A camera post stands on each side of a small boat's deck, and a rail under it must spread its load along the deck. Datum: the rail's front end, on the deck's surface.

- The post is a 15 × 15 mm slotted beam, 300 mm tall, centred 30 mm from the front end. It stands on top of the rail. Its core has an M3 thread, 12 mm deep, for an M3 × 20 cap screw from below.
- Steel plates on both sides join post and rail, with M3 screws 15 mm apart, centred on the post and 7.5 mm above the deck.
- M3 screws come up through the deck 50, 250 and 450 mm from the front end, into M3 nuts.
- Someone pushes the post's top fore or aft with 50 N.
- Other fittings will be added later at places not yet known.
- Splashes of fresh water. 12 a year.

Fittings at unknown places call for slots, so the rail is a 500 mm length of 15 × 15 mm aluminium extrusion, with a slot in each face for M3 nuts. It matches the post, and the side plates lie flat across both.

The push makes 50 × 315 = 15.8 N·m at the deck. With the rail bearing on one end, the three deck screws share this by their distance, and the worst gets about 27 N as long as rail and deck stay straight. A short foot would load them far more.

Only one place needs machining. At 30 mm a 3.2 mm hole runs up through the rail for the post's screw. A 6 mm counterbore, 5.1 mm deep from below, reaches the extrusion's core and gives the head a flat seat there. The 3 mm head then stays 2.1 mm clear of the deck, and 9.9 mm of the rail's height lies above its seat, so about 10 mm of screw enters the post.

The rail is anodised against the water.

The part in CadQuery (millimetres):

```python
"""Rail. The origin is at its front end on the beam's axis, 7.5 above the deck; z runs aft along the rail and y points down."""

import cadquery as cq

BEAM, BEAM_LIP, BEAM_BORE, BEAM_CORNER_BORE = 15, 1.1, 2.5, 5.15
RAIL_L = 500
RAIL_FROM = -400
POST_Y = -370
POST_SCREW_HOLE, POST_SCREW_SINK = 3.2, (6, 5.1)  # an M3 bears on the rail's core and goes up into the post's, clear of the deck
BOTH = (-1, 1)
BEAM_SLOT = [(7.1, 7.5), (1.6, 7.5), (1.6, 7.5 - BEAM_LIP), (2.85, 7.5 - BEAM_LIP), (2.85, 3.8), (1.5, 2.4)]
BEAM_SIDE = BEAM_SLOT + [(-x, y) for x, y in reversed(BEAM_SLOT)]
BEAM_OUTLINE = [(c * x - s * y, s * x + c * y) for c, s in ((1, 0), (0, 1), (-1, 0), (0, -1)) for x, y in BEAM_SIDE]
BEAM_BORES = [(0, 0), *[(s * BEAM_CORNER_BORE, t * BEAM_CORNER_BORE) for s in BOTH for t in BOTH]]


def beam(length):
    return (
        cq.Workplane("XY")
        .polyline(BEAM_OUTLINE)
        .close()
        .pushPoints(BEAM_BORES)
        .circle(BEAM_BORE / 2)
        .extrude(length)
    )


rail = (
    beam(RAIL_L)
    .copyWorkplane(cq.Workplane("ZX", origin=(0, BEAM / 2, POST_Y - RAIL_FROM)))
    .cboreHole(POST_SCREW_HOLE, *POST_SCREW_SINK, depth=BEAM)
)

result = rail
```
